A gluing machine of up to 500 kg stands on four legs, and this is the rear one on each side. Measured up from its lower end, which sits on a foot plate, it joins 40 mm square rails centred at 33, 563 and 1,011 mm on its inner side, and at 33, 563 and 971 mm on its front. Its top end is level with the highest rail's upper face, at 1,031 mm. A sheet-metal side wall is drawn against its outer face by M6 screws that pass right through the leg at 193 and 893 mm; tightening them must not pull the leg in. On an uneven floor two legs may carry everything, 2.5 kN each. Indoor use; 80 a year.

The load is small: 2.5 kN on about 420 mm² of steel is 6 MPa. What sets the section is the joints. A 40 x 40 x 3 tube in S235 meets the 40 mm rails face to face, and its 3 mm wall welds without burning through.

The leg is sawn square to 1,031 mm, so both ends need no further work.

An M6 screw clamped across a hollow tube would draw its walls together. I therefore drill 12.1 mm through both walls at 193 and 893 mm. Each pair of holes takes a 12 mm steel sleeve, welded in, which carries the clamping force. Both holes of a pair are drilled in one pass in a jig, so the sleeve lies square to the wall. The leg is powder coated with the welded frame.

CAD program (FreeCAD, mm):

```python
"""Rear leg."""

import FreeCAD as App
import Part
from FreeCAD import Vector

RIGHT = Vector(1, 0, 0)
HOOD_Z = 1140
HOOD_T = 2
TUBE = 40
TUBE_WALL = 3
HALF = TUBE / 2
LEG_Z = 107
TOP_Z = HOOD_Z - HOOD_T - HALF
SKIN_REAR_ZS = (300, 1000)
SLEEVE_HOLE = 12.1


def drill(shape, spots, out, d, depth):
    for spot in spots:
        shape = shape.cut(Part.makeCylinder(d / 2, depth, spot, out * -1))
    return shape


def rounded_bar(w, h, r, ends):
    length = ends[1] - ends[0]
    bar = Part.makeBox(w, h, length, Vector(-w / 2, -h / 2, ends[0]))
    corners = [e for e in bar.Edges if e.BoundBox.ZLength > length / 2]
    return bar.makeFillet(r, corners)


def tube(ends, w=TUBE, h=TUBE, wall=TUBE_WALL):
    """Hollow section to EN 10219, along Z."""
    outer = rounded_bar(w, h, 2 * wall, ends)
    inner = rounded_bar(w - 2 * wall, h - 2 * wall, wall, ends)
    return outer.cut(inner)


leg = tube((0, TOP_Z + HALF - LEG_Z))
leg = drill(leg, [Vector(HALF, 0, z - LEG_Z) for z in SKIN_REAR_ZS], RIGHT, SLEEVE_HOLE, TUBE)

result = leg
Part.show(result)
```
